This shaft passes the torque of a walking robot's knee drive from a plastic wheel to the last gear, at a ratio of 4 to 1. Measured along it from the middle between its two supports, a 5 mm bore ball bearing lies from 8.9 to 11.4 mm on one side, with the wheel beyond it from 13.5 to 18.5 mm (3.5 mm square bore, fitted after the shaft is in its bearing); on the other side lie the driven gear from 3.5 to 8.5 mm (48 teeth, module 0.5, shifted by -0.3, 15 mm from the shaft's axis) and a bronze bush of 3 mm bore from 8.9 to 11.4 mm. It carries up to 0.46 N m in both directions, greased but unsealed, with as little backlash as practical, and four are needed a year.

Four to one against 48 teeth means a 12-tooth pinion. Its root is only about 5 mm across, which would leave little wall round a bore, so I cut the teeth on the shaft itself. It is turned from 42CrMo4, hobbed and hardened: the teeth carry 0.46 N m / 3 mm = 153 N.

Twelve teeth would be undercut, so the profile is shifted out by 0.3. The pinion is 5.5 mm wide, 0.5 more than its gear. Beside it a 4.8 mm relief, smaller than the root, lets the hob run out.

Shoulders at both supports leave 0.15 mm of end play. The 5 mm journal continues through the ball bearing and becomes a 3.54 mm square, a light press in the wheel's bore; there the torque gives 460 / (0.208 x 3.54³) = 50 N/mm² of shear. A groove beyond it takes a clip. The journal in the bush is 2.97 mm, for 0.03 mm of running play.

The part in build123d (millimetres):

```python
"""Pinion shaft."""

import math
from build123d import *

THICK = 2.0
CLIP_GROOVE = 2.3
CLIP_T = 0.6
LEAD_IN = 0.3
RUNNING = 0.03
END_PLAY = 0.15


def polar(centre, radius, angle):
    return centre[0] + radius * math.cos(math.radians(angle)), centre[1] + radius * math.sin(math.radians(angle))


MODULE_3 = 0.5
PINION_3 = 12
SHIFT, BACKLASH, GEAR_W, PINION_W = 0.3, 0.04, 5, 5.5  # pinions are shifted out and wheels in; the backlash comes off each gear of a pair
LAST_BACKLASH = 0.015  # off this pinion and off the driven gear, for little play at the knee
WHEEL_U, WHEEL_SQUARE, STUB_END = -13.5, 3.5, 1  # the wheel's face toward the ball bearing
PIN_D = 3
JOURNAL_D = PIN_D - RUNNING  # runs in a bronze bush
BIG_BEARING = (5, 8, 9.2)
BEARING_W, FLANGE_T, BEARING_FIT = 2.5, 0.6, 0.005  # the journal is BEARING_FIT under the ball bearing's bore
THIGH_U = 9.5
CORE_T = 3
CRANK_U = CORE_T / 2 + THICK
RACE_U = THIGH_U - FLANGE_T
NOSE_D = 4.2


def chained(corners):
    """A face from corners (start, middle, end) that are arcs or points, joined by straight lines."""
    edges = []
    for (start, middle, end), following in zip(corners, corners[1:] + corners[:1]):
        if (start - end).length > 1e-6:
            edges.append(Edge.make_three_point_arc(start, middle, end))
        if (end - following[0]).length > 1e-6:
            edges.append(Edge.make_line(end, following[0]))
    face = Face(Wire(edges))
    return face if face.normal_at().Z > 0 else -face


def rounded(*points):
    """A polygon through (x, y) or (x, y, corner radius)."""
    corners = []
    for before, here, after in zip(points[-1:] + points[:-1], points, points[1:] + points[:1]):
        p, r = Vector(*here[:2]), here[2] if len(here) > 2 else 0
        a, b = (Vector(*before[:2]) - p).normalized(), (Vector(*after[:2]) - p).normalized()
        half = math.acos(a.dot(b)) / 2
        corners.append((p + a * (r / math.tan(half)), p + (a + b).normalized() * (r / math.sin(half) - r), p + b * (r / math.tan(half))))
    return chained(corners)


def gear_outline(module, teeth, shift, backlash=BACKLASH):
    """Involute teeth, 20 degrees, one of them on +x."""
    pressure = math.radians(20)
    pitch, involute = module * teeth / 2, lambda a: math.tan(a) - a
    base, tip, root = pitch * math.cos(pressure), pitch + module * (1 + shift), pitch - module * (1.25 - shift)
    thick = (module * (math.pi / 2 + 2 * shift * math.tan(pressure)) - backlash) / (2 * pitch) + involute(pressure)
    start = max(base, root)
    flank = [(r, math.degrees(thick - involute(math.acos(min(base / r, 1))))) for r in (start, (2 * start + tip) / 3, tip)]
    corners = []
    for k in range(teeth):
        rising, falling = ([Vector(*polar((0, 0), r, 360 * k / teeth + way * a)) for r, a in flank] for way in (-1, 1))
        feet = [[(Vector(*polar((0, 0), root, 360 * k / teeth + way * flank[0][1])),) * 3] if root < base else [] for way in (-1, 1)]
        corners += [*feet[0], tuple(rising), tuple(reversed(falling)), *feet[1]]
    return chained(corners)


def gear_tip(module, teeth, shift):
    return module * (teeth + 2 + 2 * shift)


def turned(profile):
    """A piece turned about z from its half section, given as (diameter, z)."""
    with BuildPart() as piece:
        revolve(Plane.XZ * rounded(*[(d / 2, z) for d, z in profile]), Axis.Z)
    return piece.part


def step(d, start, end, first=0.0, last=0.0):
    """One diameter of a turned profile, with a chamfer at either end."""
    return ([(d - 2 * first, start)] if first else []) + [(d, start + first), (d, end - last)] + ([(d - 2 * last, end)] if last else [])


def bored(outside, bore, lead_in=0.0):
    """The half section round a bore, which has its lead-in at the upper end."""
    low, high = outside[0][1], outside[-1][1]
    return [(bore, low), *outside, *([(bore + 2 * lead_in, high)] if lead_in else []), (bore, high - lead_in)]


JOURNAL_END = RACE_U + BEARING_W
PINION_END = CRANK_U + GEAR_W
PINION_NECK, RELIEF_D, RELIEF_W = 5.8, 4.8, 6  # the hob runs out in the relief
RELIEF_START = PINION_END - PINION_W - RELIEF_W
FLOATING_U = END_PLAY - RACE_U  # the shaft's shoulders lie between the flanges of ball bearing and bush
GROOVE_W = CLIP_T + 0.05
WHEEL_END = WHEEL_U - GEAR_W
PINION_SHAFT = (step(PIN_D, WHEEL_END - GROOVE_W - STUB_END, WHEEL_END, 0.2) + step(BIG_BEARING[0] - BEARING_FIT, WHEEL_END, FLOATING_U, LEAD_IN)
                + step(PINION_NECK, FLOATING_U, PINION_END - PINION_W) + step(gear_tip(MODULE_3, PINION_3, SHIFT), PINION_END - PINION_W, PINION_END)
                + step(NOSE_D, PINION_END, RACE_U) + step(JOURNAL_D, RACE_U, JOURNAL_END, 0, LEAD_IN))
SHAFT_SQUARE = WHEEL_SQUARE + 0.04

with BuildPart() as shaft:
    add(turned(bored(PINION_SHAFT, 0)))
    with BuildSketch(Plane.XY.offset(PINION_END - PINION_W)):
        Circle(PINION_NECK)
        add(gear_outline(MODULE_3, PINION_3, SHIFT, LAST_BACKLASH), mode=Mode.SUBTRACT)
    extrude(amount=PINION_W, mode=Mode.SUBTRACT)
    with BuildSketch(Plane.XY.offset(RELIEF_START)):
        Circle(PINION_NECK)
        Circle(RELIEF_D / 2, mode=Mode.SUBTRACT)
    extrude(amount=RELIEF_W, mode=Mode.SUBTRACT)
    with BuildSketch(Plane.XY.offset(WHEEL_U)):
        Circle(PINION_NECK)
        Rectangle(SHAFT_SQUARE, SHAFT_SQUARE, mode=Mode.SUBTRACT)
    extrude(amount=-GEAR_W, mode=Mode.SUBTRACT)  # the square that drives the wheel
    with BuildSketch(Plane.XY.offset(WHEEL_END)):
        Circle(PINION_NECK)
        Circle(CLIP_GROOVE / 2, mode=Mode.SUBTRACT)
    extrude(amount=-GROOVE_W, mode=Mode.SUBTRACT)  # groove for the clip, DIN 6799

result = shaft.part
```
